Between a robot's forearm tube and its wrist reducer sits a housing; please design it. It is far out on the arm, so weight counts.

Zero is the tube's front face, forward positive.
- Tube: Ø112 socket, 8 deep; twelve M8 screws come from behind on Ø138, first at 15°; a Ø6 dowel on the same circle at 0°.
- A Ø48 shaft, Ø50 behind -2, turns on the axis and needs a lip seal 48 × 62 × 8, so that grease stays in front.
- Reducer: its flange, Ø186, seats at 46. It has a Ø118 spigot back to 18 with an O-ring at 32, twelve M8 threads on Ø172, first at 15°, and a Ø6 dowel at 180°. Its turning input reaches back to 14.
- The grease needs an inlet and an outlet at 90° and 270°, M10 × 1.
- A Ø6 gauge hole goes in the flange's rim at 0°.

Drive torque peaks at 400 Nm. When the arm hits its stop, bending reaches 1,800 Nm. 300 a year.

Every interface here is round and on one axis, so I turn it from thick 6061-T6 tube, which needs no pattern. It comes to about 1.5 kg; steel would weigh nearly three times that.

A Ø111.95 spigot, 6 long, centres it in the tube. The body is Ø156, with the seal's Ø62 seat at 1 and the reducer's Ø118.05 bore from 10 on. The 19 mm wall between holds the twelve M8 threads, 19 deep, beside that bore. A hit of 1,800 Nm pulls each screw with 4 × 1,800 / (12 × 0.138) = 4.3 kN, far below an M8's preload.

The reducer's screws come from behind through a Ø186 flange, 10 thick. Their heads fit there with 1.5 mm to the body and 0.5 mm to the flange's edge.

Both grease ports sit at 13, where they open into the gap behind the reducer and pass midway between two M8 threads.

The part in CadQuery (millimetres):

```python
"""A4 housing. z runs forward along the forearm from the elbow's axis, A3; the tube's front face, which is the brief's zero, lies at z = 646."""

import cadquery as cq

PITCH = {8: 1.25}
CLEAR = {8: 9}
LEAD = 0.5  # lead-in chamfer of every spigot, shaft and seat
SLIP = 0.05
DOWEL_D, DOWEL_L, GAUGE_D = 6, 12, 6
SHAFT_SEAL_D, SHAFT_SEAL_WIDTH = 62, 8
GREASE_D = 10
GREASE_COLLAR = (14, 3)

A4_CASE_PCD, A4_CASE_COUNT = 172, 12
A4_CASE_D, A4_CASE_TO, A4_SPIGOT_D = 186, 48, 118
BOX_MOUTH = 112
COLLAR_TO = 646
COLLAR_D = 156
COLLAR_PCD = 138
COLLAR_COUNT = 12
A4_FACE = 740
HOUSING_FLANGE_T = 10
A4_CASE_AT = A4_FACE - A4_CASE_TO
A4_SEAT_FROM = A4_CASE_AT - 36
COLLAR_SEAL_AT = A4_SEAT_FROM - SHAFT_SEAL_WIDTH - 1

START = COLLAR_TO - 6
FLANGE_FROM = A4_CASE_AT - HOUSING_FLANGE_T
spigot_r = (BOX_MOUTH - SLIP) / 2
collar_r = COLLAR_D / 2
flange_r = A4_CASE_D / 2
bore_r = 54 / 2
seal_r = SHAFT_SEAL_D / 2
seat_r = (A4_SPIGOT_D + SLIP) / 2

# The edge of turned steps as (radius, z), with a lead-in on every outer corner.
outside = [
    (spigot_r - LEAD, START),
    (spigot_r, START + LEAD),
    (spigot_r, COLLAR_TO),
    (collar_r - LEAD, COLLAR_TO),
    (collar_r, COLLAR_TO + LEAD),
    (collar_r, FLANGE_FROM),
    (flange_r - LEAD, FLANGE_FROM),
    (flange_r, FLANGE_FROM + LEAD),
    (flange_r, A4_CASE_AT - LEAD),
    (flange_r - LEAD, A4_CASE_AT),
]
inside = [
    (bore_r + LEAD, START),
    (bore_r, START + LEAD),
    (bore_r, COLLAR_SEAL_AT - LEAD),
    (bore_r + LEAD, COLLAR_SEAL_AT),
    (seal_r, COLLAR_SEAL_AT),
    (seal_r, A4_SEAT_FROM - LEAD),
    (seal_r + LEAD, A4_SEAT_FROM),
    (seat_r, A4_SEAT_FROM),
    (seat_r, A4_CASE_AT - LEAD),
    (seat_r + LEAD, A4_CASE_AT),
]
housing = (
    cq.Workplane("XZ")
    .polyline([*outside, *inside[::-1]])
    .close()
    .revolve(360, (0, 0, 0), (0, 1, 0))
)

# Clearance holes for the reducer's case, half a step off the x axis
case_holes = (
    cq.Workplane("XY", origin=(0, 0, FLANGE_FROM))
    .polarArray(A4_CASE_PCD / 2, 180 / A4_CASE_COUNT, 360, A4_CASE_COUNT)
    .circle(CLEAR[8] / 2)
    .extrude(HOUSING_FLANGE_T)
)

# A blind thread is drilled three pitches deeper than it is tapped.
collar_face = cq.Workplane("XY", origin=(0, 0, COLLAR_TO))
collar_spots = collar_face.polarArray(COLLAR_PCD / 2, 180 / COLLAR_COUNT, 360, COLLAR_COUNT)
threads = collar_spots.circle(8 / 2).extrude(19)
pilots = collar_spots.circle((8 - PITCH[8]) / 2).extrude(19 + 3 * PITCH[8])

# Each takes one half of the dowel that clocks a joint
dowel_depth = DOWEL_L / 2 + 1
collar_dowel = collar_face.center(COLLAR_PCD / 2, 0).circle(DOWEL_D / 2).extrude(dowel_depth)
case_dowel = (
    cq.Workplane("XY", origin=(-A4_CASE_PCD / 2, 0, A4_CASE_AT))
    .circle(DOWEL_D / 2)
    .extrude(-dowel_depth)
)

# Each axis has a pair of these, which a gauge with one or two pins lines up to zero its encoder
zero_hole = (
    cq.Workplane("YZ", origin=(flange_r - 8, 0, A4_CASE_AT - HOUSING_FLANGE_T / 2))
    .circle(GAUGE_D / 2)
    .extrude(8 + 1)
)

grease_face = cq.Workplane("XZ", origin=(0, collar_r, COLLAR_TO + 13))
grease_port = (
    grease_face.circle(GREASE_D / 2)
    .extrude(21)
    .union(grease_face.circle((GREASE_COLLAR[0] + 2) / 2).extrude(2, both=True))
)

result = (
    housing.cut(case_holes)
    .cut(threads)
    .cut(pilots)
    .cut(collar_dowel)
    .cut(case_dowel)
    .cut(zero_hole)
    .cut(grease_port)
    .cut(grease_port.mirror("XZ"))
)
```
